A tall sheet cover in two halves surrounds a machine column. When someone leans on the cover near its top, the column should take the push before the sheet bends far. Each half needs one of these pieces inside it.

- Column at this height: 134 mm wide, centred in the cover.
- Cover: 196 mm wide inside, of 2 mm aluminium.
- The column starts 50 mm from the end wall in one half and 100 mm in the other. One piece must suit both.
- In the second half, cables stand up to 50 mm off the column's end face.
- Each half slides on horizontally, end wall last. The far side wall belongs to the other half and must slide past.
- Push: 200 N from either side.
- In normal use nothing may touch the column.
- 240 a year.

A flat U that straddles the column stops the cover in both sideways directions and slides on with it. It is laser-cut from 2 mm 5052, which welds to the cover's own sheet.

The slot is 136 mm wide, so the cover floats with 1 mm on each side and touches only when pushed. The push then crosses a prong 30 mm wide as plain compression.

The prongs reach 147 mm from the end wall. That overlaps the column by 97 mm in one half and 47 mm in the other, so the same piece fits both. The slot's root is 30 mm from the end wall, which leaves 70 mm for the cables where they run.

One long edge is welded to the half's own side wall. The opposite edge is cut back by 0.5 mm so that the other wall slides past. The prongs' inner tips are rounded to find the column.

CAD program (CadQuery, mm):

```python
"""Cover fork. Welded into the top of each half of the leg cover. It straddles the column with 1 mm of play and passes a push on to it."""

import cadquery as cq

COVER_T = 2
COLUMN_HALF = 67
FORK_L = 147
LEG_HALF = 100

side, slot = LEG_HALF - COVER_T, COLUMN_HALF + 1

result = (
    cq.Workplane("XY")
    .polyline([
        (-side, 0), (side - 0.5, 0), (side - 0.5, FORK_L), (slot, FORK_L),
        (slot, 30), (-slot, 30), (-slot, FORK_L), (-side, FORK_L),
    ])
    .close()
    .extrude(-COVER_T)
    .edges("|Z and (not <Y) and (not <X)")
    .fillet(10)
)
```
